On a swing gate, this part carries the upright pivot of the motor's link arm and is held to the leaf by two M6 bolts, 106 mm apart with up to 3 mm of pitch error, on a level rail 40 mm high. Taking the pivot axis and the middle of the link's end play as datum, the link's end is 18 mm in radius, flat for 29 mm and 9 mm thick over its bush flanges, needs 0.5 to 1 mm of end play and swings 65 degrees to either side of square; the pivot bolt has a 9.85 mm shank, hangs on a 20 mm washer seated 10 mm above datum, and ends in an M8 lock nut, 13 mm across flats, whose upper face lies 9 mm below datum and which must neither turn nor clamp this part. The link pulls or pushes with up to 1,600 N, outdoors, and 20,000 are needed a year.

At 20,000 a year, a die casting in A380 gives the ears, base and nut seat in one piece. Two ears hold the bolt at both ends, with 5 mm of bore above and 3.5 mm below. The link sits low in its gap, so the lower ear takes 1,600 × 8 / 14.25 = 900 N, or 26 MPa.

The gap is cast narrow with draft and milled parallel to 10 mm, which leaves 1 mm of end play. Both ears are reamed to 10 H7 in one pass, and a 21 mm spot face levels the drafted ear under the washer.

The base is 120 × 30 × 7 mm. Ears flared to 72 mm leave 17 mm from root to bolt: 800 × 17 / 245 = 56 MPa. Slots 10 mm long absorb 4 mm of pitch error.

A boss under the lower ear has a hexagonal pocket, 13.9 mm across flats at its mouth, that stops the nut turning. Its floor lies 0.5 mm above the nut, so nothing is clamped. Powder coating, with bores masked, protects the rest.

CAD program (CadQuery, mm):

```python
"""Bracket."""

from math import cos, radians, sin, tan
import cadquery as cq

POCKET_DRAFT = 5
EDGE_R = 1
INSIDE_R = 1.5
BASE_L, BASE_H, BASE_T, BASE_R, STAND_OFF = 120, 30, 7, 5, 21
SLOT_PITCH, SLOT_L, SLOT_W = 106, 10, 7  # slots for M6 leaf bolts, as wide as the coarse clearance hole of ISO 273
EAR_R, EAR_REACH, EAR_ROOT_W, EAR_FLANK = 26, 37, 72, 6
EARS_H, EAR_DRAFT, BASE_DRAFT = 21.4, 1, 3
GAP, CAST_GAP, GAP_TO = 10, 8.2, 20  # cast with draft, then milled parallel from the nose to GAP_TO
SPOT_D, SPOT_Z = 21, 10  # spot face under the washer
BOSS_D, BOSS_Z = 25, -14
POCKET_AF, POCKET_Z, POCKET_R = 13.9, -8.5, 0.5  # hexagon pocket for a DIN 985 M8 nut, which keeps the bolt from turning
PIVOT_D = 10  # H7, reamed through both ears in one pass
WASHER_T = 2


def bracket_casting():
    """The bracket as it leaves the die, which opens square to the base."""
    nose_y, thinning = STAND_OFF - EAR_REACH, EAR_REACH * tan(radians(EAR_DRAFT))
    flank = (EAR_R * cos(radians(EAR_FLANK)), nose_y + EAR_R * (1 - sin(radians(EAR_FLANK))))
    back = cq.Workplane("XZ", origin=(0, STAND_OFF + BASE_T, 0))

    # two round-nosed ears that flare toward the base
    flare = cq.Edge.makeTangentArc(
        cq.Vector(*flank),
        cq.Vector(sin(radians(EAR_FLANK)), cos(radians(EAR_FLANK))),
        cq.Vector(EAR_ROOT_W / 2, STAND_OFF),
    ).positionAt(0.5)
    ears = (
        cq.Workplane("XY")
        .moveTo(-EAR_ROOT_W / 2, STAND_OFF)
        .threePointArc((-flare.x, flare.y), (-flank[0], flank[1]))
        .threePointArc((0, nose_y), flank)
        .threePointArc((flare.x, flare.y), (EAR_ROOT_W / 2, STAND_OFF))
        .close()
        .extrude(EARS_H / 2, both=True)
    )
    side = [
        (STAND_OFF, CAST_GAP / 2),
        (STAND_OFF, EARS_H / 2),
        (nose_y, EARS_H / 2 - thinning),
        (nose_y, CAST_GAP / 2 + thinning),
    ]
    ears = ears.intersect(
        cq.Workplane("YZ")
        .polyline(side).close()
        .polyline([(y, -z) for y, z in side]).close()
        .extrude(BASE_L / 2, both=True)
    )

    # base
    base = back.placeSketch(
        cq.Sketch().rect(BASE_L, BASE_H).vertices().fillet(BASE_R)
    ).extrude(BASE_T, taper=BASE_DRAFT)
    bracket = ears.union(base)

    # round the ears' outer edges, their roots and the rim of the base
    bracket = (
        bracket.edges()
        .filter(lambda e: e.Center().y < STAND_OFF - 0.1 and abs(e.Center().z) > SPOT_Z)
        .fillet(EDGE_R)
    )
    front = bracket.faces("|Y").faces("<Y").val()
    bracket = bracket.newObject([edge for root in front.innerWires() for edge in root.Edges()]).fillet(INSIDE_R)
    front = bracket.faces("|Y").faces("<Y").val()
    bracket = bracket.newObject(front.outerWire().Edges()).fillet(EDGE_R)

    # slots
    slots = (
        cq.Workplane("XZ", origin=(0, STAND_OFF + BASE_T, 0))
        .rarray(SLOT_PITCH, 1, 2, 1)
        .slot2D(SLOT_L, SLOT_W)
        .extrude(BASE_T, taper=-BASE_DRAFT)
    )
    bracket = bracket.cut(slots)

    # boss under the lower ear, cored for the nut
    boss = (
        cq.Workplane("YX", origin=(0, 0, POCKET_Z))
        .circle(BOSS_D / 2)
        .extrude(POCKET_Z - BOSS_Z, taper=POCKET_DRAFT)
    )
    bracket = (
        bracket.union(boss)
        .edges(cq.selectors.BoxSelector((-1, -1, BOSS_Z - 1), (1, 1, POCKET_Z)))
        .fillet(EDGE_R)
    )
    pocket = (
        cq.Workplane("XY", origin=(0, 0, BOSS_Z))
        .polygon(6, POCKET_AF / cos(radians(30)))
        .extrude(POCKET_Z - BOSS_Z, taper=BASE_DRAFT)
        .edges("not <Z")
        .fillet(POCKET_R)
    )
    return bracket.cut(pocket)


gap = cq.Workplane("XY").box(BASE_L, EAR_REACH, GAP).translate((0, GAP_TO - EAR_REACH / 2, 0))
spot_face = cq.Workplane("XY", origin=(0, 0, SPOT_Z)).circle(SPOT_D / 2).extrude(WASHER_T)
pivot = cq.Workplane("XY").circle(PIVOT_D / 2).extrude(BASE_H, both=True)

result = bracket_casting().cut(gap).cut(spot_face).cut(pivot)
```
